A pneumatic gripper closes two of these fingers on a sprue. The same part must serve on both sides, which makes 2,400 a year. Positions are from the pivot.

- Pivot: greased 2.5 mm steel pin, in a slot 6.2 mm wide. The gripper's centre line is 9.5 mm inboard; the body's cheeks end 13.6 mm ahead, its web between the fingers 4.1 mm ahead.
- Drive: a piston's flat 6 mm crown, centred 14.4 mm behind and waiting 1.5 mm inboard, pushes the tail outward 4 mm for a 16° swing.
- Body stops, both on the web: a side face 0.2 mm inboard (open); a flat 3.25 mm away, 66° to the gripper's width (1.5° past closed).
- Return: a slender 4.7 mm spring between both fingers, 8.5 mm ahead when open, pushes up to 15 N and must always bow rearward.
- Work: grip 8 to 12 mm sprues with 25 N at 25 mm; take a 25 N forward pull; ten million closings, finger against finger; low mass.

Low mass and repeated blows point to 7075-T6, milled from flat bar and hard anodised against wear. It is 6 mm thick in the 6.2 mm slot.

The tip's hook stands 3.2 mm above a toothed recess, so a pull needn't rely on friction: a smooth sprue slides only until the hook stops it. Eight round-bottomed grooves leave seven teeth. Closed, the recess is 6.4 mm wide between the pair, less than the thinnest sprue. The shoulder sits back 0.15 mm so that the hooks meet first.

A pad of 4 mm radius on the tail rolls and slides on the piston's crown. A crown of 8 mm radius on the neck meets the body's flat at the end of the overtravel.

The spring sits in a pocket 5 mm wide and 7.2 mm deep, leaning 2.5° rearward even when open, which sets the bow's direction. Only 0.5 mm of wall remains on each side, to be proved on a life test.

The model, in CadQuery:

```python
"""Jaw."""

from math import acos, atan2, cos, degrees, hypot, radians, sin, tan
import cadquery as cq

edge_break = 0.2
web_half_width = 9.3
flank_distance, flank_angle = 3.25, 66  # the web's flank, from the pivot
pivot_x = 9.5
swing = 16
jaw_thickness = 6
jaw_hole_d, jaw_hole_mouth = 2.57, 3.2  # the hard coat closes the hole to 2.54
grip_x = -(pivot_x - 0.02)  # with their coats, the hooks meet on the centre line
shoulder_relief = 0.15  # so that the hooks meet first
tip_y, tip_x, shoulder_y = -36.7, -4.4, -12.1
knuckle = (1.7, -13.3)
back_angle = 9
window_y, window_length, window_depth = -24.3, 19, 3.2
knee_length, knee_depth, window_floor, inside_radius = 17, 1.8, 12.6, 2.5
grooves, groove_span, groove_depth, groove_radius, groove_angle = 8, 11.4, 0.55, 0.75, 70
hub_radius, throat_radius = 3, 2
tail_length = 17.1  # behind the pivot, with the jaw open
pad_radius, pad_arm, pad_ramp = 4, 14.9, 22
overtravel, stop_arm, stop_radius = 1.5, 5, 8  # past the centre line, a crown on the neck lands on the web's flank
seat_d, seat_depth, seat_arm, seat_mouth, seat_mouth_angle = 5, 7.2, 8.5, 5.3, 60  # round pocket for the spring
seat_lean = 2.5  # even with the jaws open both pockets point back at the web
seat_runout = 0.4  # the lead-in's cone goes on past the slanted face
face_tilt = 4  # the faces of the two necks are parallel after so much of the swing
piston_length = 7.8
piston_home = 0.2  # from the gripper's centre line, so that the open jaw lands on the body first
teeth_x = grip_x + window_depth
groove_pitch = groove_span / (grooves - 1)


def polar(length, angle, start=(0, 0)):
    return start[0] + length * cos(radians(angle)), start[1] + length * sin(radians(angle))


def turned(point, angle):
    return polar(point[1], angle + 90, polar(point[0], angle))


def crossing(p, p_angle, q, q_angle):
    """Where the line through p meets the line through q."""
    across = turned((q[0] - p[0], q[1] - p[1]), -q_angle)[1]
    return polar(across / sin(radians(p_angle - q_angle)), p_angle, p)


def landing(out, along, radius):
    """How far a flat at radius from the pivot turns until it meets a point."""
    return degrees(acos(radius / hypot(out, along)) - atan2(along, out))


pad_open = (piston_home + piston_length + pad_radius - pivot_x, pad_arm)
pad_centre = turned(pad_open, -swing)
rest_point, rest_angle = turned((web_half_width - pivot_x, 0), -swing), 90 - swing
stop_centre = turned((-stop_arm, flank_distance - stop_radius), flank_angle + overtravel)
neck_angle = flank_angle + overtravel - landing(flank_distance - stop_radius, stop_arm, hub_radius - stop_radius)
face_angle, seat_angle = face_tilt - swing, -seat_lean - swing
face_point = polar(-stop_radius, face_angle, stop_centre)
seat_point = crossing(face_point, face_angle + 90, polar(seat_arm, seat_angle - 90), seat_angle)
tail_angle = flank_angle - swing
toe_angle, heel_angle = 90 - swing + pad_ramp, 90 - swing - pad_ramp
neck_point, tail_point = polar(hub_radius, neck_angle + 90), polar(hub_radius, tail_angle + 90)
toe_point, heel_point = polar(pad_radius, toe_angle + 90, pad_centre), polar(pad_radius, heel_angle + 90, pad_centre)
end_point = polar(tail_length, 90 - swing)
window = [(grip_x, window_length / 2, 0.4), (grip_x + knee_depth, knee_length / 2, inside_radius), (teeth_x, window_floor / 2, inside_radius)]
shoulder_x = grip_x + shoulder_relief
jaw_corners = [
    (grip_x, tip_y, 0.5),
    (tip_x, tip_y, 1.2),
    (*knuckle, 10),
    (*crossing(knuckle, 90 - back_angle, end_point, -swing), 0.6),
    (*crossing(end_point, -swing, heel_point, heel_angle), 0.8),
    (*crossing(heel_point, heel_angle, toe_point, toe_angle), pad_radius),
    (*crossing(toe_point, toe_angle, rest_point, rest_angle), inside_radius),
    (*crossing(rest_point, rest_angle, tail_point, tail_angle), inside_radius),
    (*crossing(tail_point, tail_angle, neck_point, neck_angle), hub_radius),
    (*crossing(neck_point, neck_angle, face_point, face_angle + 90), stop_radius),
    (*crossing(face_point, face_angle + 90, (0, shoulder_y), 0), throat_radius),
    (shoulder_x, shoulder_y, 0.6),
    *[(max(x, shoulder_x), window_y + y, r) for x, y, r in window],
    *[(x, window_y - y, r) for x, y, r in reversed(window)],
]


def outline(corners):
    """A sketch of a polygon whose corners each have their own radius."""
    points = [(x, y) for x, y, _ in corners]
    sketch = cq.Sketch().polygon(points + points[:1])
    for x, y, radius in corners:
        if radius:
            sketch = sketch.reset().vertices(cq.selectors.NearestToPointSelector((x, y, 0))).fillet(radius)
    return sketch.reset()


plan = outline(jaw_corners)
half = groove_angle / 2
apex = (teeth_x + groove_depth + groove_radius * (1 / sin(radians(half)) - 1), 0)
groove = outline([(*apex, groove_radius), (*polar(window_depth, 180 - half, apex), 0), (*polar(window_depth, 180 + half, apex), 0)])

jaw = (
    cq.Workplane("XY", origin=(0, 0, -jaw_thickness / 2))
    .placeSketch(plan)
    .extrude(jaw_thickness)
    .faces("|Z")
    .edges()
    .chamfer(edge_break)
)

# Teeth: vee grooves with round roots, straight through the thickness
groove_cutter = cq.Workplane("XY", origin=(0, 0, -jaw_thickness)).placeSketch(groove).extrude(2 * jaw_thickness)
for i in range(grooves):
    jaw = jaw.cut(groove_cutter.translate((0, window_y - groove_span / 2 + i * groove_pitch, 0)))

jaw = (
    jaw.faces(">Z")
    .workplane(origin=(0, 0, 0))
    .cskHole(jaw_hole_d, jaw_hole_mouth, 90)
    .faces("<Z")
    .workplane(origin=(0, 0, 0))
    .cskHole(jaw_hole_d, jaw_hole_mouth, 90)
)

# Spring seat: a flat-bottomed pocket in the neck, with a lead-in
seat_plane = cq.Plane(
    origin=(*polar(-seat_runout, seat_angle, seat_point), 0),
    xDir=(0, 0, 1),
    normal=(*polar(-1, seat_angle), 0),
)
cone_radius = seat_mouth / 2 + seat_runout * tan(radians(seat_mouth_angle / 2))
result = jaw.copyWorkplane(cq.Workplane(seat_plane)).cskHole(
    seat_d, 2 * cone_radius, seat_mouth_angle, seat_depth + seat_runout
)
```
